The rotating shell of a drone's outer-rotor motor joins magnets, shaft and propeller. Depths are below the propeller hub's flat underside. The hub is held by four M5 screws on a 31 mm circle. Its two blade screws, 40 mm from the axis and midway between pairs of those, hang down 10 mm with nuts and washers up to 12 mm across. The shaft is 15.04 mm where it is pressed in, and a spacer on it bears upward at 10 mm depth. The magnet ring, 121.94 mm outside, spans 13.5 to 39.5 mm. Windings reach up to 12 mm depth within 54 mm of the axis. The fixed base starts at 44 mm, and the controller's case leaves a radius of 76 mm. It turns at 3,200 rpm with 23 N m and 440 N of lift, needs cooling air, and gets hosed. 1,200 are made a year.

Magnets and shaft must run true to each other, so magnet seat and shaft bore are turned in one chucking from a 6061-T6 billet. Vents, slots and threads follow on the mill, then black anodising.

The shell is 126 mm across with a 2 mm wall. The magnet ring is bonded in with 0.03 mm all round and stops on a shoulder. At 23 N m the bond shears at only 0.04 MPa. The central boss is 10 mm high, which gives the M5 threads their length and the shaft 0.04 mm of press fit in a 15 mm bore.

Six 22 mm holes in the 3 mm roof let air through. They lie on a 40 mm radius so that two of them clear the blade screws and nuts, which would otherwise strike the roof. Six shallow slots in the rim open further gaps. The shell ends 2 mm above the base.

The part in build123d (millimetres):

```python
"""Motor bell. Z runs up the rotor's axis and the propeller hub's underside lies at z = 93, so a depth d is at z = 93 - d. The blade screws lie on the y axis."""

import math
from functools import cache
from build123d import *

UP = (0, 0, 1)
DOWN = (0, 0, -1)
BELL_D, BELL_TOP, BELL_ROOF, HUB_Z, VENT_R, VENT_D, VENT_PATTERN = 126, 86, 83, 93, 40, 22, (6, 30)
BELL_PROFILE = [(61.4, 51), (BELL_D / 2, 51), (BELL_D / 2, 83), (60, BELL_TOP), (22, BELL_TOP), (22, HUB_Z), (8, HUB_Z), (7.5, HUB_Z - 0.5), (7.5, BELL_ROOF), (58, BELL_ROOF), (58, 79.5), (61, 79.5), (61, 51.4)]
BELL_SEAM, SEAM_W, SEAM_DEPTH = 80.5, 1.5, 0.6  # the groove round the bell's top
NOTCH_R, NOTCH_W, NOTCH_ANGLE, NOTCH_Z = 61, 10, 32, 82.5  # six air slots in the bell's rim
HUB_BOLT_R = 15.5


def polar(r, angle):
    return r * math.cos(math.radians(angle)), r * math.sin(math.radians(angle))


def ring(r, count, first=0):
    return [polar(r, first + 360 * k / count) for k in range(count)]


def at_z(points, z):
    return [(p[0], p[1], z) for p in points]


def oblong(u0, u1, v0, v1, r=0):
    return [(u0, v0, r), (u1, v0, r), (u1, v1, r), (u0, v1, r)]


def outline(points, plane=Plane.XY):
    """The face within these corners, each rounded by its radius."""
    corners = [Vector(p[0], p[1]) for p in points]
    edges, ends = [], []
    for k, (p, here) in enumerate(zip(points, corners)):
        back, on = (corners[k - 1] - here).normalized(), (corners[(k + 1) % len(corners)] - here).normalized()
        r, half = (p[2] if len(p) > 2 else 0), math.radians(back.get_angle(on)) / 2
        ends.append((here + back * r / math.tan(half), here + on * r / math.tan(half)) if r else (here, here))
        if r:
            edges.append(Edge.make_three_point_arc(ends[-1][0], here + (back + on).normalized() * (r / math.sin(half) - r), ends[-1][1]))
    edges += [Edge.make_line(a[1], b[0]) for a, b in zip(ends, ends[1:] + ends[:1]) if (a[1] - b[0]).length > 1e-6]
    face = Face(Wire.combine(edges)[0])
    return plane * (face if face.normal_at().Z > 0 else -face)


def rod(d, length, start, along=UP):
    return Solid.make_cylinder(d / 2, length, Plane(start, z_dir=along))


def holes(d, depth, mouths, along=DOWN):
    add([rod(d, depth, mouth, along) for mouth in mouths], mode=Mode.SUBTRACT)


def spin(profile):
    revolve(outline(profile, Plane.XZ), Axis.Z)


def seams(d, heights):
    """Shallow grooves round a turned piece."""
    for z in heights:
        revolve(outline(oblong(d / 2 - SEAM_DEPTH, d, z, z + SEAM_W), Plane.XZ), Axis.Z, mode=Mode.SUBTRACT)


HUB_BOLTS = ring(HUB_BOLT_R, 4, 45)


@cache
def make_motor_bell():
    with BuildPart() as bell:
        spin(BELL_PROFILE)
        seams(BELL_D, [BELL_SEAM])
        holes(VENT_D, BELL_TOP - BELL_ROOF, at_z(ring(VENT_R, *VENT_PATTERN), BELL_TOP))  # the blade nuts stand over two of them
        with BuildSketch(Plane.XY.offset(NOTCH_Z)):
            with PolarLocations(0, *VENT_PATTERN):
                SlotArc(Edge.make_three_point_arc(*[polar(NOTCH_R, s * NOTCH_ANGLE / 2) for s in (-1, 0, 1)]), NOTCH_W)
        extrude(amount=BELL_TOP - NOTCH_Z, mode=Mode.SUBTRACT)
        holes(5, HUB_Z - BELL_ROOF, at_z(HUB_BOLTS, HUB_Z))
    return bell.part


result = make_motor_bell()
```
